- Turns a long drive belt at the end of an outdoor target track.
- Belt: Z-section V-belt, 10 mm wide, 400 N in each run, wrapped up to half a turn, at 2.3 m/s.
- Axle: M8 screw in a wall, with a 12 mm spacer and then a 608 ball bearing (8 × 22 × 7 mm).
- The belt's middle runs 15.5 mm from the wall.
- Neighbours: a roller's surface comes within 41 mm of the axis, and a flange lies 50 mm below it.
- Rain, dust, sun; no lubrication.
- Two in each set, 400 a year.

Half a turn at 400 N loads the pulley with 800 N. On the bearing seat that is 800 / (22 × 7) = 5 MPa, which acetal bears. It doesn't rust, and a black grade stands the sun. At 400 a year I turn it from rod, without a mould.

The outside is 70 mm, which leaves 6 mm to the neighbouring roller. The groove is 10 mm wide at the rim and 11 mm deep, with the 34° angle that ISO 4183 gives for small pulleys. The width of 20 mm leaves 5 mm of rim on each side.

Groove and bearing share one middle plane, 15.5 mm from the wall, so the belt's pull doesn't tilt the bearing. The bearing seats at 21.9 mm against a shoulder with a 19 mm bore. A 21.4 mm lip on the open side snaps over it and keeps it in when the plastic is warm and the press fit slackens. A taper in front of the lip leads the bearing in.

The part in OpenSCAD (millimetres):

```openscad
// Belt pulley.

$fn = 96;

WHEEL_W = 20;
SPACER_L = 12;
BEARING_W = 7;
WHEEL_SEAT = 21.9;
WHEEL_LIP = 21.4;  // the bearing snaps in behind the lip, which keeps it when the plastic is wet or warm
WHEEL_MID = SPACER_L + BEARING_W / 2;
VEE_W = 10;
VEE_DEPTH = 11;
BELT_PULLEY_D = 70;

// Revolves a half section of [radius, z] about z.
module turned(section) {
    rotate_extrude() polygon(section);
}

function vee_angle(d) = d <= 84 ? 34 : 38;  // ISO 4183

function vee(d, z) =
    let (root = VEE_W / 2 - VEE_DEPTH * tan(vee_angle(d) / 2))
    [
        [d / 2, z - VEE_W / 2],
        [d / 2 - VEE_DEPTH, z - root],
        [d / 2 - VEE_DEPTH, z + root],
        [d / 2, z + VEE_W / 2]
    ];

WHEEL_LOW = WHEEL_MID - WHEEL_W / 2;
WHEEL_HIGH = WHEEL_MID + WHEEL_W / 2;
SEAT_TOP = SPACER_L + BEARING_W + 0.1;
BEARING_SEAT = [  // for a 608 bearing
    [11.5, WHEEL_HIGH],
    [11.5, SEAT_TOP + 3],
    [WHEEL_LIP / 2, SEAT_TOP + 0.8],
    [WHEEL_LIP / 2, SEAT_TOP],
    [WHEEL_SEAT / 2, SEAT_TOP],
    [WHEEL_SEAT / 2, SPACER_L],
    [9.5, SPACER_L],
    [9.5, WHEEL_LOW]
];
d = BELT_PULLEY_D;

turned(concat(
    [[d / 2, WHEEL_LOW]],
    vee(d, WHEEL_MID),
    [[d / 2, WHEEL_HIGH]],
    BEARING_SEAT
));
```
